- Links a ball nut, two guide blocks and a carriage plate in a printer's cross slide.
- Datum: midway between the guide blocks, on their top faces; x along the travel, z up.
- Guide blocks: centred at x ±17.5, 34.7 long; M3 threads, 3.5 deep, at x ±10 and ±25, y ±10. The rail's top is at z −5.
- Ball nut: axis at z 7, body 18 × 20 long, flange 31 × 20 seated at x 58, M3 at y ±12.5. Its screw is 8 across.
- Carriage plate: underside at z 22, from x −20 to 40; M4 screws at x 0 and 17.5, y ±10.
- Sensor flag: face at y 15.5, M3 at x ±4, z 11.
- A rubber stop meets the face at x −40.
- The cover's opening is 34 wide.
- Loads: 96 N along x; 100 N down, 85 mm to one side. Speed 300 mm/s.
- 200 needed each year.

Nut, guide and plate must agree in one piece, so it is milled from an aluminium block, 98 × 31 mm, and stood on end to bore the nut's seat. A width of 31 mm leaves 1.5 mm on each side in the cover's opening.

Only the 60 mm under the carriage plate rises to z 22. The rest stops at z 18. Around the nut the block reaches down to z −4, 1 mm above the rail, and this part starts at x 36, just past the guide block's end.

The seat is 18.02 mm across and 20.5 deep; a 10 mm bore clears the screw beyond it.

The off-centre hand gives 8.5 N m. Over the 20 mm between screw rows that is 425 N, or 106 N on each of four M3 screws. Their heads are sunk to z 13, below the plate.

The model, in FreeCAD:

```python
"""Nut block."""

import FreeCAD as App
import Part
from FreeCAD import Vector

UP = Vector(0, 0, 1)
REAR = Vector(0, 1, 0)
RIGHT = Vector(1, 0, 0)
SIDES = (-1, 1)
PITCH = {2: 0.4, 2.5: 0.45, 3: 0.5, 4: 0.7, 5: 0.8, 6: 1}
CLEAR = {2: 2.2, 2.5: 2.7, 3: 3.4, 4: 4.5, 5: 5.5, 6: 6.6}
COUNTERBORE = {2: 4.2, 3: 6, 4: 7.5, 5: 9}
SLIP = 0.02
LEAD_IN = 0.3
RAIL_12 = dict(w=12, h=8, waist=10, pitch=25, top=13, gap=3, block_w=27, block_l=34.7, steel=21.7, along=15, across=20, deep=3.5)
RAIL_SEAT = 1


def moved(points, to):
    return [(x + to[0], y + to[1]) for x, y in points]


FLAG_HOLE_Z = 19
FLAG_HOLE_X = 4
SPINE_T = 10
SPINE_FLOOR = 6
X_BLOCK_X = 17.5
X_GUIDE_X = -10  # blocks, nut and flag ride this far from the carriage plate's middle
X_RAIL_Z = SPINE_FLOOR - RAIL_SEAT
X_BLOCK_SCREWS = [(s * X_BLOCK_X + a * RAIL_12["along"] / 2, b * RAIL_12["across"] / 2) for s in SIDES for a in SIDES for b in SIDES]
SCREW_Z = 25
NUT_D = 18
NUT_L = 20
NUT_HOLE_Y = 12.5
NUT_BLOCK_X0, NUT_BLOCK_X1, NUT_BLOCK_W, NUT_BOSS_X, NUT_BOSS_H, NUT_BLOCK_BORE, NUT_BLOCK_SINK = -40, 58, 31, 36, 22, 10, 9
NUT_BLOCK_Z = X_RAIL_Z + RAIL_12["top"]
CARRIAGE_Z = 40
CARRIAGE_L = 60
CARRIAGE_SCREWS = [(X_GUIDE_X + x, b * 10) for x in (0, X_BLOCK_X) for b in SIDES]


def on(points, z):
    return [Vector(x, y, z) for x, y in points]


def drill(shape, places, out, d, depth):
    """Round holes that go in against out, the normal of the face that they start on."""
    return shape.cut([Part.makeCylinder(d / 2, depth, p, out * -1) for p in places])


def ream(shape, places, out, d, depth):
    """A fitting hole with a lead-in."""
    shape = drill(shape, places, out, d, depth)
    return shape.cut([Part.makeCone(d / 2 + LEAD_IN, d / 2, LEAD_IN, p, out * -1) for p in places])


def tap(shape, places, out, d, depth):
    """A blind thread, drilled three pitches deeper."""
    core, floor = (d - PITCH[d]) / 2, depth + 3 * PITCH[d]
    shape = drill(shape, places, out, d, depth)
    shape = drill(shape, places, out, 2 * core, floor)
    return shape.cut([Part.makeCone(core, 0, 0.6 * core, p - out * floor, out * -1) for p in places])


def counterbore(shape, places, out, d, sink, depth):
    shape = drill(shape, places, out, CLEAR[d], depth)
    return drill(shape, places, out, COUNTERBORE[d], sink)


def span(x0, x1, y0, y1, z0, z1):
    return Part.makeBox(x1 - x0, y1 - y0, z1 - z0, Vector(x0, y0, z0))


half, axis, top = NUT_BLOCK_W / 2, SCREW_Z - NUT_BLOCK_Z, CARRIAGE_Z - NUT_BLOCK_Z
block = span(NUT_BLOCK_X0, NUT_BLOCK_X1, -half, half, 0, axis + NUT_BOSS_H / 2)
block = block.multiFuse([
    span(-X_GUIDE_X - CARRIAGE_L / 2, -X_GUIDE_X + CARRIAGE_L / 2, -half, half, 0, top),
    span(NUT_BOSS_X, NUT_BLOCK_X1, -half, half, axis - NUT_BOSS_H / 2, 0),
]).removeSplitter()
block = drill(block, [Vector(NUT_BLOCK_X1, 0, axis)], RIGHT, NUT_BLOCK_BORE, NUT_BLOCK_X1 - NUT_BLOCK_X0)
block = ream(block, [Vector(NUT_BLOCK_X1, 0, axis)], RIGHT, NUT_D + SLIP, NUT_L + 0.5)
block = tap(block, [Vector(NUT_BLOCK_X1, s * NUT_HOLE_Y, axis) for s in SIDES], RIGHT, 3, 7)
block = counterbore(block, on(X_BLOCK_SCREWS, top), UP, 3, NUT_BLOCK_SINK, top)
block = tap(block, on(moved(CARRIAGE_SCREWS, (-X_GUIDE_X, 0)), top), UP, 4, 8.5)
block = tap(block, [Vector(s * FLAG_HOLE_X, half, SPINE_T + FLAG_HOLE_Z - NUT_BLOCK_Z) for s in SIDES], REAR, 3, 6)

result = block
Part.show(result)
```
